This end plate holds the rear bearing of a small servo motor and carries its brake.

- Datum: rear face of the motor housing, on the shaft axis; forward is into the motor.
- Housing: bore 66 mm; octagon 80 mm across its main flats; four M4 threads at 35 and 14.5 mm from the axis, every 90°.
- Bearing 6002, 32 × 9 mm: its front face lies 3 mm forward. It must slide as the shaft warms, pushed by a wave spring 1.2 mm high behind it.
- Brake behind: a 23 mm spigot 2 mm long, three M3 screws on 46 mm; 4 Nm.
- Motor leads pass 29.5 mm from the axis through a 4 mm way.
- Rotor and stator need an even air gap.
- 60 a year.

The even air gap decides how this is made. The 3 mm spigot that centres the shield in the housing and the bearing's seat both open forward, so both are turned in one chucking.

The seat is 0.02 mm larger than the bearing, which can then slide. It is 10.2 mm deep: 9 mm for the bearing and 1.2 mm for the spring. Behind the spring a lip of 2.8 mm remains, and its 23 mm hole centres the brake.

The plate is 10 mm thick outside the spigot. The M3 threads run through 13 mm and carry only 4 / (3 × 0.023) = 58 N each from the brake.

6061 turns cleanly and leads heat to the housing. The octagon is milled afterwards, and the holes are drilled.

CAD program (OpenSCAD, mm):

```openscad
// Wrist rear shield. z = 0 is the motor's mounting face, 90 mm forward of the datum; +z points to the rear.

$fn = 180;
eps = 0.1;

slip = 0.02;
lead_in = 0.5;

side = 80;
corner = 40.5;
play = 0.06;
tie = [35, 14.5];
tie_hole = 4.5;            // M4 clearance
bore = 66;
spigot = 3;
housing = 90;
rear = 100;
bearing = [15, 32, 9];     // 6002
throat = 23;
brake_bolts = [3, 46, 3];  // count, pitch circle, thread
leads = [29.5, 4];
spring_h = 1.2;

rear_bearing_z = housing - spigot;
seat_z = rear_bearing_z + bearing[2] + spring_h;

spigot_r = (bore - play) / 2;
seat_r = (bearing[1] + slip) / 2;
throat_r = throat / 2;

// The round from which the octagon is milled.
round_d = 2 * ceil(norm([side / 2, corner * sqrt(2) - side / 2]) + 1);

// The section of a motor's extruded housing.
module octagon() {
    intersection() {
        square(side, center = true);
        rotate(45) square(2 * corner, center = true);
    }
}

// The half section of the turned piece, with its square outer corners chamfered.
module rear_shield() {
    polygon([
        [seat_r + lead_in, rear_bearing_z],
        [spigot_r - lead_in, rear_bearing_z],
        [spigot_r, rear_bearing_z + lead_in],
        [spigot_r, housing],
        [round_d / 2, housing],
        [round_d / 2, rear],
        [throat_r + lead_in, rear],
        [throat_r, rear - lead_in],
        [throat_r, seat_z + lead_in],
        [throat_r + lead_in, seat_z],
        [seat_r, seat_z],
        [seat_r, rear_bearing_z + lead_in]
    ]);
}

module through_hole(d) {
    translate([0, 0, rear_bearing_z - eps])
        cylinder(d = d, h = rear - rear_bearing_z + 2 * eps);
}

// Threads stand at their major diameter.
module rear_shield_holes() {
    for (a = [0 : 90 : 270])
        rotate(a) translate(tie) through_hole(tie_hole);

    for (k = [0 : brake_bolts[0] - 1])
        rotate(90 + 360 * k / brake_bolts[0])
            translate([brake_bolts[1] / 2, 0]) through_hole(brake_bolts[2]);

    translate([leads[0], 0]) through_hole(leads[1]);
}

difference() {
    intersection() {
        rotate_extrude() rear_shield();
        translate([0, 0, rear_bearing_z - 1])
            linear_extrude(rear - rear_bearing_z + 2) octagon();
    }
    rear_shield_holes();
}
```
